When a robot arm is calibrated, the fitter needs a true outer face on two of its cast links to set a small level on or to touch with a dial gauge. Each link has a machined flat, at least 36 by 24.5 mm and sunk up to 2.9 mm into the rough casting, with two M4 threads, right through a wall of 7 mm on one link and 6.5 mm on the other, placed 18 mm apart about its centre along the 36 mm side. The part bears only the weight of the gauge, stays on the arm in a dry hall, and is needed 800 times a year.

A gauge needs flat faces that stand clear of the casting and are square to its machined seat. A plain block does this: 32 × 24 × 18 mm, milled from 6061-T6 bar, with the upright corners rounded to 2 mm. It stays inside the seat on every side and rises 15 mm or more above the seat's edge, so a gauge reaches its sides as well as its top.

Two M4 screws hold it, 18 mm apart. Their heads sink into 8 mm counterbores, 5 mm deep, and end 1 mm below the top, so a level lies on metal and not on screws. Between the counterbores 10 mm of the top stay whole. Under the heads 13 mm of block remain, so M4 × 20 screws enter the casting by 7 mm. That fills the threads in both walls, and in the thinner one the tips come out 0.5 mm inside.

CAD program (build123d, mm):

```python
"""Reference block."""

import math
from typing import NamedTuple
from build123d import *

PITCH = {3: 0.5, 4: 0.7, 5: 0.8, 6: 1.0, 8: 1.25, 12: 1.0}
CLEARANCE = {3: 3.4, 4: 4.5, 5: 5.5, 6: 6.6, 8: 9}
COUNTERBORE = {3: 6.5, 4: 8, 5: 9.5, 6: 11, 8: 15}
DRILL_POINT = 0.3  # height of a 118 degree point, in diameters


def both(size, about=0):
    return about - size, about + size


def on_z(z, side, points=((0, 0),)):
    """Spots (x, y) on a face that looks up or down."""
    return [Plane((x, y, z), x_dir=(1, 0, 0), z_dir=(0, 0, side)) for x, y in points]


class Holes(NamedTuple):
    """Like holes. Each spot lies at the mouth, or where the screw's head bears, and looks out of the metal."""

    spots: list
    kind: str  # drill, tap, ream or seat
    d: float
    depth: float
    blind: bool = False
    head: float = 0  # a counterbore's diameter
    over: float = 0  # how far the counterbore or seat runs on above the spot
    lead: float = 0  # chamfer or countersink at the mouth


def clear(spots, screw, depth, over=0, lead=0):
    return Holes(spots, "drill", CLEARANCE[screw], depth, head=COUNTERBORE[screw] if over else 0, over=over, lead=lead)


def pilot_hole(holes):
    """Diameter and depth of what is drilled before the tap or reamer."""
    if holes.kind == "tap":
        return round(holes.d - PITCH[holes.d], 1), holes.depth + 3 * PITCH[holes.d]
    return (round(holes.d, 1) - (0.2 if holes.d <= 13 else 0.25), holes.depth + 1) if holes.kind == "ream" else (holes.d, holes.depth)


def lathe(points):
    """The solid that a profile (r, z) sweeps about z."""
    return Solid.revolve(Face(Wire.make_polygon([(r, 0, z) for r, z in points])), 360, Axis.Z)


def cut(*patterns):
    """Takes patterns of holes out of the piece that is being built."""
    for h in patterns:
        r, top = h.d / 2, h.over or 0.01
        mouth = [(h.head / 2, top), (h.head / 2, 0), (r, 0)] if h.head else [(r + h.lead, top), (r + h.lead, 0), (r, -h.lead)] if h.lead else [(r, top)]
        floor = [(r, -h.depth), (0, -h.depth)]
        if h.blind:
            d, depth = pilot_hole(h)
            floor = [(r, -h.depth), (d / 2, -h.depth), (d / 2, -depth), (0, -depth - DRILL_POINT * d)]
        tool = lathe([(0, top), *mouth, *floor])
        add([tool.moved(spot.location) for spot in h.spots], mode=Mode.SUBTRACT)


def outline(points):
    """A face through points (u, v), or (u, v, radius) where the corner is rounded."""
    face = Face(Wire.make_polygon([p[:2] for p in points]))
    for u, v, radius in (p for p in points if len(p) > 2):
        face = face.fillet_2d(radius, [min(face.vertices(), key=lambda c: math.hypot(c.X - u, c.Y - v))])
    return face


def pane(us, vs, radius=0):
    corners = [(us[0], vs[0]), (us[1], vs[0]), (us[1], vs[1]), (us[0], vs[1])]
    return outline([(*c, radius) if radius else c for c in corners])


BLOCK, BLOCK_SCREWS = (32, 24, 18), [(u, 0) for u in both(9)]
MARK_BLOCK = (28, 12, 9)
BLOCK_FACE, MARK_FACE = (pane(both(size[0] / 2), both(size[1] / 2), 2) for size in (BLOCK, MARK_BLOCK))
BLOCK_HOLES = clear(on_z(BLOCK[2] - 5, 1, BLOCK_SCREWS), 4, BLOCK[2] - 5, over=5)

with BuildPart() as block:
    extrude(BLOCK_FACE, BLOCK[2], dir=(0, 0, 1))
    cut(BLOCK_HOLES)

result = block.part
```
